Job: turn the axle of a small model railcar once for every 18 turns of its motor. Two go in each car, so 40,000 a year.

Above it runs a single-start brass worm, its axis 6.2 mm from the axle's. The thread has a lead of 0.942 mm, a 7.0 mm pitch diameter, 7.6 over the crests and 6.0 at the root; its groove is 0.56 mm wide at the pitch line, with 20 degree flanks.

The steel axle is 2.0 mm thick, with a fine knurl under the wheel that brings it to 2.08. Measured from the wheel's middle, the chassis frames stand at ±4.2 mm. A cover leaves a radius of 3.25 mm within ±1.7, and 2.25 beyond. The wheels slip on the rail before the axle takes more than 1 N mm. It is greased, and should run quietly.

One turn in 18 on a single start means 18 teeth, and the lead gives module 0.3: 5.4 mm pitch diameter, 6.0 over the tips. Acetal runs quietly on brass and moulds accurately.

The thread leans by only 2.5 degrees. Across a 2.4 mm face that is 0.10 mm, and the tooth has 0.14 mm of room in the groove. So the teeth can be straight, and the wheel draws from the mould without unscrewing.

At 1 N mm the tooth carries 0.37 N. At its root, 0.41 mm thick, that is under 5 MPa.

The face alone is a short grip on the axle, so 4 mm hubs lengthen it to 6.8 mm. Their ends stay 0.8 mm clear of the frames, enough that a gate stub can't rub. The bore is 1.98 mm, a 1% stretch on the axle, with a 0.15 mm lead-in at one end. Moulded to ±0.035 mm, it can come out at 2.015 mm, loose on the plain axle; the knurl then still bites 0.03 mm deep and keys the wheel.

The part in FreeCAD (millimetres):

```python
"""Worm wheel."""

from math import acos, cos, pi, radians, sin, tan

import FreeCAD as App
import Part
from FreeCAD import Vector

DRAFT = 1
AXLE_D = 2
HUB_D = 4
GRIP = 0.02
BORE_LEAD = 0.15
MODULE, TEETH, PRESSURE, BACKLASH, TIP_GAP, GEAR_W, GEAR_HUB_L = 0.3, 18, 20, 0.05, 0.2, 2.4, 6.8  # the hub's gated end stays clear of the frame
LEAD = pi * MODULE
GEAR_D = MODULE * (TEETH + 2)
ORIGIN, Z = Vector(0, 0, 0), Vector(0, 0, 1)


def slope(angle):
    return tan(radians(angle))


pitch = MODULE * TEETH / 2
base, root, tip = pitch * cos(radians(PRESSURE)), pitch - MODULE - TIP_GAP, GEAR_D / 2


def flank(r, way):
    roll = acos(min(base / r, 1))
    angle = (LEAD / 2 - BACKLASH) / (2 * pitch) + slope(PRESSURE) - radians(PRESSURE) - tan(roll) + roll
    return Vector(r * cos(angle), way * r * sin(angle), 0)


# one tooth and the root arc that leads to the next
gap_middle = Vector(root * cos(pi / TEETH), root * sin(pi / TEETH), 0)
next_root = App.Rotation(Z, 360 / TEETH).multVec(flank(root, -1))
tooth = [
    Part.LineSegment(flank(root, -1), flank(base, -1)).toShape(),
    Part.Arc(flank(base, -1), flank(pitch, -1), flank(tip, -1)).toShape(),
    Part.LineSegment(flank(tip, -1), flank(tip, 1)).toShape(),
    Part.Arc(flank(tip, 1), flank(pitch, 1), flank(base, 1)).toShape(),
    Part.LineSegment(flank(base, 1), flank(root, 1)).toShape(),
    Part.Arc(flank(root, 1), gap_middle, next_root).toShape(),
]

outline = []
for i in range(TEETH):
    outline += [edge.rotated(ORIGIN, Z, 90 + i * 360 / TEETH) for edge in tooth]
wheel = Part.Face(Part.Wire(outline)).extrude(Vector(0, 0, GEAR_W))
wheel.translate(Vector(0, 0, -GEAR_W / 2))

hub_l = (GEAR_HUB_L - GEAR_W) / 2
hub = Part.makeCone(HUB_D / 2, HUB_D / 2 - hub_l * slope(DRAFT), hub_l, Vector(0, 0, GEAR_W / 2))
wheel = wheel.fuse(hub).fuse(hub.mirror(ORIGIN, Z))

bore_r = (AXLE_D - GRIP) / 2
bottom = Vector(0, 0, -GEAR_HUB_L / 2)
wheel = wheel.cut(Part.makeCylinder(bore_r, GEAR_HUB_L, bottom))
wheel = wheel.cut(Part.makeCone(bore_r + BORE_LEAD, bore_r, BORE_LEAD, bottom))

result = wheel
Part.show(result)
```
